Electricity meters, 200,000 a year, need a 136 x 115 mm front for an IP54, double-insulated case; it presses a gasket, 0.65 mm below the base's rim, by 0.55 mm, over a live board 12 mm above that rim. In mm from the centre line and lower edge, it frames a 51.5 x 22.5 window at (0,89), four lamps 12.2 apart at y 72, 15 wide buttons at (50.5,76.5) and (50.5,94.5), a keypad at (30.5,41.5) with twelve 11 x 6.6 keys and a 1.5 thick sealing rim, and at (-47.5,86.5) a 32 wide magnetic probe over a 0.8 thick steel ring. Cross-drilled M3 screws at (±60,107.5) take a 1.2 seal wire, 2.9 tapping screws come from behind at (±60,8); a terminal cover overlaps the lowest 16 between x ±51.5, over a tamper switch at (34,9.5), and a radio module's six pins pass the upper wall. A cup closes the case behind both buttons and locks the lower one, the service button, when it is turned; a seal wire through the side wall keeps it so. A spring on the cover's back presses a cover switch at (34.5,94.5). The module's tray slides under two rails on the upper wall, and foam squeezed to 2.8 seals the seam to the module's own cover.

So many openings over a live board call for one insulating shell. It is injection moulded in flame-retardant polycarbonate, with 2.5 mm walls and 1 degree of draft.

- **Rim:** a tongue 1.2 mm high reaches past the 0.65 mm gap and presses the gasket by 0.55 mm.
- **Keypad:** a frame behind the keys has a 1.2 mm groove. It squeezes the mat's 1.5 mm rim by a fifth, so one seal serves twelve keys.
- **Probe:** a 35 mm seat, 0.5 mm deep, takes the 32 mm probe with about 1.3 mm to spare all round. The steel ring lies in a recess behind it, under only 1.2 mm of plastic, to keep the magnet's pull.
- **Terminal cover:** it rests on a ledge 8.5 mm below the front. A tube round the switch's hole, 6.3 mm high, lets water on the ledge run round it.
- **Sealing screws:** each passes a lip with a 2.6 mm bore, which the M3 thread cannot slip back through. A groove and a side hole lead the seal wire out.
- **Module pins:** their slot has a funnel, which leads them in.

CAD program (FreeCAD, mm):

```python
"""Front cover. X runs from the centre line; the lower edge is at Y 59, the base's rim at Z 36, and the front faces +Z."""

import math
import FreeCAD as App
import Part
from FreeCAD import Vector

HALF = 68
LOW = 59
SPLIT = 174
SEAM = 36
LEDGE = 54.5
FRONT = 63
WALL = 2.5
DRAFT = 1
RIB_DRAFT = 0.5
PLAY = 0.2
COVE = 1.25
ROOF = FRONT - WALL
NOTCH_HALF = 51.5
NOTCH_TOP = 75
SEAL_LINE = 1.75
TONGUE_W = 1.1
TONGUE_H = 1.2
FOAM_T = 4
FOAM_ROOM = 2.8
LIP_T = 1.6
CASE_SCREWS = [(-60, 67), (60, 67)]  # driven from behind
PILOT_D = 2.4
BOSS_D = 6
COVER_SEALS = [(-60, 166.5), (60, 166.5)]
SEAL_M = 3
WIRE_Z = 3
WELL_D = 9
WELL_Z = 54.5
WIRE_GROOVE_W = 3.6
WIRE_GROOVE_L = 16.5
SEAL_GRIP = 8
INSERT_Z = WELL_Z - SEAL_GRIP
KEEPER_D, KEEPER_T = 2.6, 2  # a lip that the thread is driven through once; it then keeps the screw by its waist
O_RING_SEAT = (5, 0.75)
DISPLAY, OPENING, BEZEL = (0, 148), (51.5, 22.5), 2.8
PORT, PORT_D, EYE_D, EYES = (-47.5, 145.5), 35, 4.6, [(-4, 0), (4, 0)]  # seat for an IEC 62056-21 probe
RING_D, RING_BORE, RING_T = 28, 15, 0.8  # holds the probe's magnet
LAMP_Y, LAMP, LAMPS = 131, (6, 3), [(12.2 * (i - 1.5), 0) for i in range(4)]
BUTTON_FLANGE = (16.6, 1.2)
BUTTON_X, BUTTON_Y, BUTTON_PITCH, BUTTON_D, BUTTON_SEAT = 50.5, 144.5, 18, 15, 58.6
BUTTONS = [(BUTTON_X, BUTTON_Y + s * BUTTON_PITCH / 2) for s in (1, -1)]
TUNNEL_D, TUNNEL_Z = 1.8, ROOF  # for the service button's seal wire
KEYPAD = (30.5, 100.5)
DISH = (53, 46)
DISH_DEEP = 1.8
KEY = (11, 6.6)
KEYS = [(15.2 * (column - 1), 9.8 * (1.5 - row)) for row in range(4) for column in range(3)]
MAT = (47.8, 43)
MAT_R = 5.8
MAT_T = 1.5
MAT_GROOVE_W = 1.2
TAMPER, TAMPER_TUBE_D = (34, 68.5), 7
BEVEL_W, BEVEL_L, BEVEL, CHIN, CHIN_Z = 5, 12, 24, (3.2, 2), 43
HOOD_WALL = 2
BOARD_Z = 46.4
BOARD_T = 1.6
BOARD_TOP = BOARD_Z + BOARD_T
COVER_SENSE = (34.5, 153.5)
STEM_HOLE = 4.9
BOOT = (12, 8.8)
BOOT_SEAT = BOARD_TOP + 5
CUP_WALL = 1.2
SPRING_D = 3.4
SPRING_WIRE = 0.35
SPRING_PIN_D, SPRING_PIN_Z = SPRING_D - 2 * SPRING_WIRE + PLAY, ROOF - 1.8  # a cone: only the end coils grip it
PIN_PITCH = 2.54
PIN_ROW = [PIN_PITCH * (i - 2.5) for i in range(6)]
PIN_Z = BOARD_TOP + PIN_PITCH / 2
TRAY = (104, 31)
TRAY_WALL = 1.6
RAIL, RAIL_L = (2.4, 5), 20

XY = App.Placement()
XZ = App.Placement(Vector(), App.Rotation(Vector(1, 0, 0), 90))  # normal -Y
YZ = App.Placement(Vector(), App.Rotation(Vector(1, 1, 1), 120))  # normal +X


def outline(corners, z, inset=0):
    """A closed wire, moved inward by inset; a third number rounds that corner. A lone corner is a circle."""
    points = [Vector(corner[0], corner[1], z) for corner in corners]
    radii = [corner[2] if len(corner) == 3 else 0 for corner in corners]
    if len(points) == 1:
        return Part.Wire(Part.Circle(points[0], Vector(0, 0, 1), radii[0] - inset).toShape())
    before = points[-1:] + points[:-1]
    after = points[1:] + points[:1]
    area = sum(p.x * q.y - q.x * p.y for p, q in zip(points, after))
    side = inset * math.copysign(1, area)
    bends = []
    for p, point, q, radius in zip(before, points, after, radii):
        a = (point - p).normalize()
        b = (q - point).normalize()
        sine = a.x * b.y - a.y * b.x
        corner = point + (b - a) * (side / sine)
        if radius:
            radius -= side * math.copysign(1, sine)
            half = a.getAngle(b) / 2
            reach = radius * math.tan(half)
            middle = corner + (b - a).normalize() * (radius / math.cos(half) - radius)
            bends.append((corner - a * reach, middle, corner + b * reach))
        else:
            bends.append((corner, corner, corner))
    edges = []
    for (start, middle, end), following in zip(bends, bends[1:] + bends[:1]):
        if start.distanceToPoint(end) > 1e-6:
            edges.append(Part.Arc(start, middle, end).toShape())
        if end.distanceToPoint(following[0]) > 1e-6:
            edges.append(Part.LineSegment(end, following[0]).toShape())
    return Part.Wire(edges)


def pad(profiles, start, end, draft=0, plane=XY):
    """Extrudes the profiles from start to end; draft narrows them on the way. Gives a list of solids."""
    height = abs(end - start)
    inset = height * math.tan(math.radians(draft))
    solids = []
    for corners in profiles:
        if not draft:
            solid = Part.Face(outline(corners, min(start, end))).extrude(Vector(0, 0, height))
        elif len(corners) == 1:
            x, y, radius = corners[0]
            solid = Part.makeCone(radius, radius - inset, height, Vector(x, y, start), Vector(0, 0, math.copysign(1, end - start)))
        else:
            solid = Part.makeLoft([outline(corners, start), outline(corners, end, inset)], True, True)
        solids.append(solid.transformed(plane.toMatrix()))
    return solids


def at(place, offsets):
    return [(place[0] + x, place[1] + y) for x, y in offsets]


def discs(d, *places):
    return [[(x, y, d / 2)] for x, y in places]


def plates(size, *places, r=0, grow=0):
    w, h = (s / 2 + grow for s in size)
    return [[(x - w, y - h, r), (x + w, y - h, r), (x + w, y + h, r), (x - w, y + h, r)] for x, y in places]


def ovals(size, *places, grow=0):
    return plates(size, *places, r=min(size) / 2 + grow, grow=grow)


def shape(*corners):
    """A polygon; a third number rounds that corner."""
    return [list(corners)]


def mirrored(*half):
    return [*half, *[(-x, *rest) for x, *rest in reversed(half)]]


def span(half, y0, y1):
    return plates((2 * half, y1 - y0), (0, (y0 + y1) / 2))


def pair(x0, x1, y0, y1):
    return plates((x1 - x0, y1 - y0), *mirrored(((x0 + x1) / 2, (y0 + y1) / 2)))


def front_outline(inset=0):
    return span(HALF - inset, LOW + inset, SPLIT - inset)


def notch_edge(grow):
    """Right half of the line on which the front cover meets the terminal cover."""
    return [(NOTCH_HALF + grow, LOW + grow, 8 - grow), (NOTCH_HALF + grow, NOTCH_TOP + grow, 4.5 + grow)]


def mat_outline(grow):
    return plates(MAT, KEYPAD, r=MAT_R + grow, grow=grow)


def screw_bosses(body, root, top, places):
    body = body.fuse(pad(discs(BOSS_D + abs(top - root) / 30, *places), root, top, DRAFT)).removeSplitter()
    return body.cut(pad(discs(PILOT_D, *places), top, root, RIB_DRAFT))


def seam_arch(inset, radius, foot=SEAM):
    """The room in the module cover, seen from below."""
    x = HALF - WALL - inset
    return mirrored((x, foot), (x - (ROOF - SEAM) * math.tan(math.radians(DRAFT)), ROOF - inset, radius))


def wire_ramp(grow, top):
    """The groove that leads a seal wire down to a screw's cross hole, toward +X of the screw."""
    deep = WELL_Z + WIRE_Z - 3.5 - grow
    groove = pad(ovals((WIRE_GROOVE_L, WIRE_GROOVE_W), (WIRE_GROOVE_L / 2, 0), grow=grow), top, deep, DRAFT)[0]
    above = Part.makeBox(100, 100, 100, Vector(-50, -50, 0))
    above.Placement = App.Placement(Vector(0, 0, deep + 1), App.Rotation(Vector(0, 1, 0), -25))
    return groove.common(above)


def wire_hole(x, y):
    return pad(discs(2.8, (y, WELL_Z + WIRE_Z)), math.copysign(HALF, x), x + math.copysign(4, x), DRAFT, YZ)[0]


def seal_tunnel():
    """Leads the service button's seal wire out through the side wall"""
    return pad(discs(TUNNEL_D + PLAY, (BUTTONS[1][1], TUNNEL_Z)), HALF, BUTTON_X + BUTTON_D / 2 - 0.5, RIB_DRAFT, YZ)


def pin_slot():
    size = (len(PIN_ROW) * PIN_PITCH, 1.6)
    slot = pad(plates(size, (0, PIN_Z)), -SPLIT, WALL + 0.3 - SPLIT, DRAFT, XZ)
    funnel = pad(plates(size, (0, PIN_Z), grow=1.2), -SPLIT, 1.6 - SPLIT, 40, XZ)
    return slot + funnel


def keeper_bore(body, seat, places):
    """A sealing screw's hole: the lip, and behind it room for the whole thread."""
    body = body.cut(pad(discs(KEEPER_D, *places), seat, seat - KEEPER_T))
    return body.cut(pad(discs(SEAL_M + 0.5, *places), seat - SEAL_GRIP, seat - KEEPER_T, RIB_DRAFT))


def seal_wells(body, places):
    """Wells for two sealing screws, each with its wire groove and a wire hole through the side wall."""
    def inward(ramp):
        return [ramp.rotated(Vector(), Vector(0, 0, 1), 180 * (x > 0)).translated(Vector(x, y, 0)) for x, y in places]

    body = body.fuse(pad(discs(WELL_D + 3.6, *places), ROOF, WELL_Z - 2, DRAFT)).removeSplitter()
    body = body.fuse(pad(discs(7, *places), WELL_Z - 2, INSERT_Z, DRAFT)).removeSplitter()
    body = body.fuse(inward(wire_ramp(1.4, ROOF))).removeSplitter()
    body = body.cut(inward(wire_ramp(0, FRONT)))
    body = body.cut(pad(discs(WELL_D + 3, *places), FRONT, FRONT - 0.8, 10))
    body = body.cut(pad(discs(WELL_D, *places), FRONT, WELL_Z, DRAFT))
    body = body.cut(pad(discs(O_RING_SEAT[0], *places), WELL_Z, WELL_Z - O_RING_SEAT[1]))
    body = keeper_bore(body, WELL_Z, places)
    return body.cut([wire_hole(x, y) for x, y in places])


cover = pad(front_outline(), SEAM, FRONT, DRAFT)[0]
cover = cover.makeFillet(1.5, [e for e in cover.Edges if e.CenterOfMass.z > FRONT - 0.01 and abs(e.CenterOfMass.x) > 1])
cover = cover.cut(pad(plates((2 * HALF, SPLIT - LOW), (0, (LOW + SPLIT) / 2), r=2, grow=-WALL), SEAM, ROOF, DRAFT))
cover = cover.makeFillet(COVE, [e for e in cover.Edges if abs(e.CenterOfMass.z - ROOF) < 0.01])
tongue = pad(front_outline(SEAL_LINE - TONGUE_W / 2), SEAM, SEAM - TONGUE_H)[0]
tongue = tongue.cut(pad(front_outline(SEAL_LINE + TONGUE_W / 2), SEAM, SEAM - TONGUE_H))
cover = cover.fuse(tongue).removeSplitter()

# ledge under the terminal cover, with its drip rib and the tube round the tamper switch
ledge = shape(*mirrored((HALF - 2, LOW + 1), (HALF - 2, LOW + WALL), *notch_edge(WALL)))
cover = cover.fuse(pad(ledge, ROOF, LEDGE - WALL, RIB_DRAFT)).removeSplitter()
cove = shape((-1.5, -WALL), (0, -WALL), (0.3, 0, 1.5), (WALL, 0), (-1.5, 1.5))  # cove under it
cove = pad(cove, -NOTCH_HALF - WALL, NOTCH_HALF + WALL, plane=YZ)[0]
cover = cover.fuse(cove.translated(Vector(0, LOW + WALL, LEDGE - WALL))).removeSplitter()
notch = shape(*mirrored((HALF, LOW - 2), (HALF, LOW), *notch_edge(0)))
cover = cover.cut(pad(notch, FRONT, LEDGE, RIB_DRAFT))
drip_rib = shape(*mirrored((NOTCH_HALF - 4.3, NOTCH_TOP - 4.3, 0.5), (NOTCH_HALF - 4.3, LOW + 1.5), (NOTCH_HALF - 2.8, LOW + 1.5), (NOTCH_HALF - 2.8, NOTCH_TOP - 2.8, 2)))
drip_rib += plates((TAMPER_TUBE_D - 0.4, 3), (TAMPER[0], TAMPER[1] + 1.5))
cover = cover.fuse(pad(drip_rib, LEDGE, LEDGE + 2.7)).removeSplitter()
cover = cover.fuse(pad(discs(TAMPER_TUBE_D, TAMPER), LEDGE, FRONT - HOOD_WALL - PLAY, DRAFT)).removeSplitter()
cover = cover.cut(pad(discs(STEM_HOLE, TAMPER), FRONT, LEDGE - WALL, RIB_DRAFT))
cover = cover.cut(pad(plates(BOOT, TAMPER, r=1.5, grow=0.8), LEDGE - WALL, BOOT_SEAT, 20))
for start, end, run_out in ((LOW, LOW + BEVEL_L, 0), (LOW + BEVEL_L, LOW + BEVEL_L + 4, 25)):  # bevels at the lower corners
    bevel = pad(span(2 * BEVEL_W, 0, BEVEL_W), -start, -end, run_out, XZ)[0]
    cover = cover.cut([bevel.rotated(Vector(), Vector(0, 1, 0), s * BEVEL).translated(Vector(s * (HALF - BEVEL_W), 0, FRONT)) for s in (-1, 1)])
cover = cover.fuse(pad(plates(CHIN, (0, LOW)), SEAM, CHIN_Z, DRAFT)).removeSplitter()  # rib over the terminal block's boss

# keypad dish, and the frame behind it whose groove takes the mat's rim
cover = cover.fuse(pad(plates(DISH, KEYPAD, r=8, grow=0.8), ROOF, ROOF - DISH_DEEP, 45)).removeSplitter()
cover = cover.fuse(pad(mat_outline(2), ROOF, BOARD_TOP + MAT_T, RIB_DRAFT)).removeSplitter()
groove = pad(mat_outline(MAT_GROOVE_W / 2), BOARD_TOP + MAT_T, ROOF - DISH_DEEP, RIB_DRAFT)[0]
groove = groove.cut(pad(mat_outline(-MAT_GROOVE_W / 2), BOARD_TOP + MAT_T, ROOF - DISH_DEEP, -RIB_DRAFT))
cover = cover.cut(groove)
columns = [(KEYPAD[0] + x, KEYPAD[1]) for x, _ in KEYS[:3]]
cover = cover.cut(pad(plates((KEY[0] + 2.6, MAT[1] - 4.2), *columns, r=4.5), BOARD_TOP, ROOF - DISH_DEEP, RIB_DRAFT))
cover = cover.cut(pad(plates(DISH, KEYPAD, r=7.5), FRONT, FRONT - DISH_DEEP, 50))
cover = cover.cut(pad(ovals(KEY, *at(KEYPAD, KEYS), grow=PLAY), FRONT, ROOF - DISH_DEEP))

# display, lamps, optical port and buttons
cover = cover.cut(pad(plates(OPENING, DISPLAY, r=3.5, grow=BEZEL), FRONT, FRONT - 1.5, 55))
button_oval = (BUTTON_D, BUTTON_PITCH + BUTTON_D)
seat = ovals(button_oval, (BUTTON_X, BUTTON_Y), grow=2.2)
seat += plates((HALF - 2 - BUTTON_X, 5), ((HALF - 2 + BUTTON_X) / 2, BUTTONS[1][1]))
cover = cover.fuse(pad(seat, ROOF, BUTTON_SEAT)).removeSplitter()
recesses = discs(PORT_D, PORT) + ovals(button_oval, (BUTTON_X, BUTTON_Y), grow=1.7)
cover = cover.cut(pad(recesses, FRONT, FRONT - 0.5, 20))
openings = plates(OPENING, DISPLAY, r=1)
openings += discs(BUTTON_D + 2 * PLAY, *BUTTONS)
openings += plates(LAMP, *at((0, LAMP_Y), LAMPS))
openings += discs(EYE_D, *at(PORT, EYES))
cover = cover.cut(pad(openings, FRONT, BUTTON_SEAT))
ring = pad(discs(RING_D + 2 * PLAY, PORT), ROOF, ROOF + RING_T)[0]
ring = ring.cut(pad(discs(RING_BORE - 2 * PLAY, PORT), ROOF, ROOF + RING_T))
cover = cover.cut(ring)

# bosses of the lower screws, pin for the cover switch's spring, slot for the module's pins
cover = screw_bosses(cover, ROOF, INSERT_Z, CASE_SCREWS)
cover = cover.fuse(pad(discs(SPRING_PIN_D, COVER_SENSE), ROOF, SPRING_PIN_Z, 8)).removeSplitter()
cover = cover.cut(pin_slot() + seal_tunnel())

# pegs that place the button cup
reach = BUTTON_FLANGE[0] / 2 + PLAY + CUP_WALL + 0.95
pegs = mirrored((reach, -6), (reach, 6)) + [(0, s * (reach + BUTTON_PITCH / 2)) for s in (-1, 1)]
cover = cover.fuse(pad(discs(2, *at((BUTTON_X, BUTTON_Y), pegs)), ROOF, BUTTON_SEAT - 1.5, 3)).removeSplitter()

# rails that keep the module's tray on its guide ribs before the pins reach the slot
rails = mirrored(((TRAY[0] - TRAY_WALL) / 2, BOARD_TOP + 0.1 + RAIL[1] / 2))
cover = cover.fuse(pad(plates(RAIL, *rails), 1 - SPLIT, -SPLIT - RAIL_L, RIB_DRAFT, XZ)).removeSplitter()
lead_in = shape((SPLIT + RAIL_L - 4, BOARD_TOP), (SPLIT + RAIL_L, BOARD_TOP), (SPLIT + RAIL_L, BOARD_TOP + 2.3))
cover = cover.cut(pad(lead_in, -HALF, HALF, plane=YZ))
lip = shape(*seam_arch(FOAM_ROOM, 1), *seam_arch(FOAM_ROOM + LIP_T, 0.5)[::-1])  # lip behind the seam seal
cover = cover.fuse(pad(lip, 1 - SPLIT, -SPLIT - FOAM_T, plane=XZ)).removeSplitter()
cover = cover.fuse(pad(pair(COVER_SEALS[1][0], HALF - 2, COVER_SEALS[1][1], SPLIT - 2), ROOF, WELL_Z - 2, DRAFT)).removeSplitter()
cover = seal_wells(cover, COVER_SEALS)

result = cover.removeSplitter()
Part.show(result)
```
